Users of a laboratory analyzer want to see its liquid lines through the closed hood, while strong daylight is kept off the reagents. The pane closes an opening in the hood from inside, where the hood's face is a cylinder of 637 mm radius about a horizontal axis; measured from that axis, the opening runs from 104.5 to 362.5 mm forward and is 177 mm wide about the middle, and the hood's rounded sides leave about 234 mm of free width. It is wiped with a damp cloth, carries no other load, and 150 are needed a year.

The pane has to follow a large, even curve and be seen through, at a volume that doesn't pay for a mould. I cut it from 2 mm smoke-tinted acrylic by laser and drape it hot over a form.

Its outer radius is 636.9 mm, which leaves 0.1 mm for adhesive under the hood's 637 mm face. The inner radius is 634.9 mm. At 192 mm wide it laps the opening by 7.5 mm on each side, and it reaches at least 7 mm past the front and rear edges. That gives a closed bonding band all round, and it stays well inside the hood's rounded sides. The bond needs no holes, so there are none for cracks to start from.

The part in FreeCAD (millimetres):

```python
"""Window. Bonded under the hood's opening; its origin lies on the axis of the hood's cylinder, midway across, with -Y forward and Z up."""

import math
import FreeCAD as App
import Part
from FreeCAD import Vector

HOOD_WALL = 3
HOOD_ARC_Y = 610
HOOD_ARC_R = 640
WINDOW_W = 176
WINDOW_Y0 = 248
WINDOW_Y1 = 505
PANE_T, PANE_LAP, PANE_GLUE = 2, 8, 0.1
PANE_RADIUS = HOOD_ARC_R - HOOD_WALL - PANE_GLUE - PANE_T
PANE_ANGLES = [math.degrees(math.asin((HOOD_ARC_Y - y) / PANE_RADIUS)) for y in (WINDOW_Y1 + PANE_LAP, WINDOW_Y0 - PANE_LAP)]

x = WINDOW_W / 2 + PANE_LAP
profile = Part.Face(Part.makePolygon([
    Vector(-x, 0, PANE_RADIUS),
    Vector(x, 0, PANE_RADIUS),
    Vector(x, 0, PANE_RADIUS + PANE_T),
    Vector(-x, 0, PANE_RADIUS + PANE_T),
    Vector(-x, 0, PANE_RADIUS),
]))
profile.rotate(Vector(0, 0, 0), Vector(1, 0, 0), PANE_ANGLES[0])
pane = profile.revolve(Vector(0, 0, 0), Vector(1, 0, 0), PANE_ANGLES[1] - PANE_ANGLES[0])

result = pane
Part.show(result)
```
